The mast of our wrapping robot is made of two steel channels that face each other. At the front, their 3 mm flanges leave a gap 90 mm wide, and I need it closed. The cover also ties the channels together when film pulls the mast sideways with 150 N; their centroids are 184 mm apart.

Zero is the mast's front face, on its centreline. The flange edges are 45 mm to each side. A pulley guard inside starts 14 mm behind the front face, so stay in front of it. The gap is 1,965 mm high. Our sheet shop handles lengths up to 1.25 m, so plan on two equal pieces, which makes 500 a year. The front is what customers see. It will be painted with the mast.

The tie is lightly loaded: 150 N over 184 mm is 0.8 N for each millimetre of seam. Stiffness against knocks and a clean front matter more, so 2 mm S235 is enough, laser-cut and folded.

The sheet lies behind the flanges and overlaps each by 16 mm, which gives the welds a lap and hides its edges. Between them it steps back 8 mm to a flat floor. The four bends keep a thin, tall panel from drumming, and the shallow groove hides small waves better than a flat face would. The rear of the groove is 13 mm behind the mast's front, 1 mm clear of the guard.

Each piece is 982.5 mm long, half the height. Both are the same, and the joint between them is butt-welded and ground flush before painting.

CAD program (FreeCAD, mm):

```python
"""Mast web. The grooved front of the mast, in two lengths to suit the brake, butt-welded and ground flush.

The mast's front face is at x = 10 and its centreline at y = 0; x runs rearward. z = 0 is the lower end of the piece.
"""

import math
import FreeCAD as App
import Part
from FreeCAD import Vector

SIDES = (-1, 1)
DECK_Z, DECK_T = 205, 10
DECK_TOP = DECK_Z + DECK_T
MAST_X = 10
MAST_Y = 105
MAST_T = 3
MAST_FLANGE = 60
MAST_FOOT, MAST_TOP = DECK_TOP + 10, 2190


def corner(before, here, after, r):
    """Start, middle and end of the arc of radius r that rounds a corner."""
    u, v = (before - here).normalize(), (after - here).normalize()
    half = u.getAngle(v) / 2
    return here + u * (r / math.tan(half)), here + (u + v).normalize() * (r / math.sin(half) - r), here + v * (r / math.tan(half))


def outline(*points):
    """The face inside a closed wire through points (x, y, corner radius)."""
    spots = [Vector(p[0], p[1], 0) for p in points]
    runs = [corner(spots[k - 1], spots[k], spots[(k + 1) % len(spots)], p[2]) if p[2] else (spots[k],) for k, p in enumerate(points)]
    edges = []
    for k, run in enumerate(runs):
        if len(run) == 3:
            edges.append(Part.Arc(*run).toShape())
        following = runs[(k + 1) % len(runs)][0]
        edges.append(Part.LineSegment(run[-1], following).toShape())
    return Part.Face(Part.Wire(edges))


def folded(t, r, *points):
    """The section of a sheet t thick whose middle runs through points; bends have the inside radius r."""
    spots, sides = [Vector(x, y, 0) for x, y in points], ([], [])
    ways = [(b - a).normalize() for a, b in zip(spots, spots[1:])]
    for k, here in enumerate(spots):
        a, b = ways[max(k - 1, 0)], ways[min(k, len(ways) - 1)]
        across = Vector(-(a.y + b.y), a.x + b.x, 0) * (1 / (1 + a.dot(b)))
        for side, sign in zip(sides, SIDES):
            p = here + across * (sign * t / 2)
            side.append((p.x, p.y, 0 if k in (0, len(ways)) else r + t * (a.cross(b).z * sign < 0)))
    return outline(*sides[0], *sides[1][::-1])


WEB_L = (MAST_TOP - MAST_FOOT) / 2

x, gap = MAST_X + MAST_T + 1, MAST_Y - MAST_FLANGE
section = folded(2, 2, (x, -gap - 16), (x, 1 - gap), (x + 8, 17 - gap), (x + 8, gap - 17), (x, gap - 1), (x, gap + 16))
web = section.extrude(Vector(0, 0, WEB_L))

result = web
Part.show(result)
```
